A spring presses on the hub of a hand shear's arm to keep the arm from falling, and this part goes between them. It must not turn with the arm, must follow the hub as the faces wear, and must give 49 N m of braking at an oiled friction of 0.1 under 11.6 kN. From the hub's rear face, a key 8 × 7 × 22 on the 24.96 mm shaft runs from 1.5 to 23.5 mm and stands 3 mm proud. The coil spring is 82 mm outside and 50 mm inside, and needs centring. A locking knob on the arm leaves 50 mm of radius free round the shaft. 1,000 a year, oiled by hand.

For 49 N m at friction 0.1, the 11.6 kN must act at a mean radius of 42 mm. I turn a cast-iron flange 94 mm across and 12 thick, with its underside recessed 0.5 mm inside 74 mm, so that only the outer rim rubs. It stays 3 mm inside the free radius.

A 49 mm spigot carries on to a total length of 24 mm. It centres the spring with 0.5 mm to spare on each side, and gives the part a long guide that covers the whole key.

The bore is 25.06 mm, 0.10 over the shaft, so the washer slides forward as the faces wear. The keyway is broached through, 8.06 wide and 3.3 deep. Its flank carries 49 N m / 12.5 mm = 3.9 kN on 3 × 14 mm, or 93 MPa. A groove 3 mm wide and 0.5 deep crosses the rim at the top and lets oil in.

The part in build123d (millimetres):

```python
"""Thrust washer. The rim of its underside bears on the arm; y points down the machine."""

from build123d import *

UP = (Align.CENTER, Align.CENTER, Align.MIN)
LOBE_R = 47
BORE = 25
KEY_W = 8
KEYWAY = 3.3
KEYWAY_W = KEY_W + 0.06  # D10: the washer slides over its key
OIL_W = 3
RIM_D, RECESS_D, RECESS = 2 * LOBE_R, 74, 0.5
THRUST_BORE = BORE + 0.06
THRUST_T = 12
THRUST_L = 24
WIRE = 16
SPRING_D = 82
SPIGOT_D = SPRING_D - 2 * WIRE - 1


def keyway():
    with BuildSketch() as section:
        Rectangle(BORE / 2 + KEYWAY, KEYWAY_W, align=(Align.MIN, Align.CENTER))
    return section.sketch


with BuildPart() as washer:
    Cylinder(RIM_D / 2, THRUST_T, align=UP)
    Cylinder(SPIGOT_D / 2, THRUST_L, align=UP)
    Cylinder(RECESS_D / 2, RECESS, align=UP, mode=Mode.SUBTRACT)
    Hole(THRUST_BORE / 2)
    extrude(keyway(), THRUST_L, mode=Mode.SUBTRACT)
    with Locations((0, -RIM_D / 2)):
        Box(OIL_W, RIM_D - RECESS_D + 2 * OIL_W, 2 * RECESS, mode=Mode.SUBTRACT)

result = washer.part
```
